A light barrier must notice a 4 mm thick tile on a conveyor belt just before it meets a stop, and a holder is needed on each side rail for the sender or the receiver, both M5 threaded barrels with 10 mm of thread and a 2 mm beam. The rails' tops are 30 mm wide, lie 2 mm below the belt's surface and have a slot for M5 nuts along the middle. Measured upstream from the stop's face, the beam crosses at 28.5 mm, and the rail is free from 0 to 38.5 mm, where a side guide begins; 200 holders are needed a year, indoors, with no load but a knock.

The beam has to run 2 mm above the belt, at half the tile's thickness. From the rail's top that is 4 mm, so the hole lies low in the block and leaves 1.5 mm under its thread.

The block is sawn from flat 6061 bar to 30 × 36 × 18 mm, then drilled and tapped. It is as wide as the rail and fits the free 38.5 mm with a little room at each end.

A Ø4.2 hole runs right across it and is tapped M5 for 12 mm from both sides. The barrel can go into either end, so one part serves both rails. The beam leaves through the rest of the hole. One vertical Ø5.5 hole, 19 mm along from the beam, takes the screw into the rail's slot.

The part in build123d (millimetres):

```python
"""Sensor block. The origin is the middle of its underside, 19.5 mm upstream of the stop's face; +Y points towards the stop, and +Z up."""

import math
from build123d import *

TAP_DRILL = {3: 2.5, 4: 3.3, 5: 4.2, 6: 5, 8: 6.8, 10: 8.5, 12: 10.2, 16: 14}
CLEAR = {3: 3.4, 4: 4.5, 5: 5.5, 6: 6.6, 8: 9, 10: 11, 12: 13.5, 16: 18}
RAIL_HIGH = 60
ROLLER_D = 60
CONVEYOR_BELT_T = 2
BEAM_OVER_BELT = 2
SENSOR_BLOCK = (30, 36, 18)
SENSOR_SCREW = 10
ACROSS = Plane.YZ
UP = Plane.XY
MIDDLE = [(0, 0)]
CUT = Mode.SUBTRACT


def moved(plane, at):
    return Plane(plane.from_local_coords((*at, 0)), plane.x_dir, plane.z_dir)


def rod(plane, d, z0, z1, at=MIDDLE, mode=Mode.ADD):
    with Locations(*[moved(plane, p).offset((z0 + z1) / 2) for p in at]):
        Cylinder(d / 2, abs(z1 - z0), mode=mode)


def bore(plane, d, z0, z1, at=MIDDLE):
    rod(plane, d, z0, z1, at, CUT)


def slab(plane, w, h, z0, z1, at=MIDDLE, r=0, taper=0, mode=Mode.ADD):
    with BuildSketch(plane.offset(z0), mode=Mode.PRIVATE) as outline:
        with Locations(*at):
            RectangleRounded(w, h, r) if r else Rectangle(w, h)
    extrude(outline.sketch, abs(z1 - z0), dir=plane.z_dir * math.copysign(1, z1 - z0), taper=taper, mode=mode)


BELT_UP = ROLLER_D / 2 + CONVEYOR_BELT_T - RAIL_HIGH / 2  # of its top over the rails
BEAM_AT = (-9, BELT_UP + BEAM_OVER_BELT)

w, long, high = SENSOR_BLOCK
with BuildPart() as block:  # the same both sides: the sensor goes into either end of the hole
    slab(UP, w, long, 0, high)
    bore(ACROSS, TAP_DRILL[5], -w / 2, w / 2, [BEAM_AT])
    for side in (-1, 1):
        bore(ACROSS, 5, side * w / 2, side * (w / 2 - 12), [BEAM_AT])
    bore(UP, CLEAR[5], 0, high, [(0, SENSOR_SCREW)])

result = block.part
```
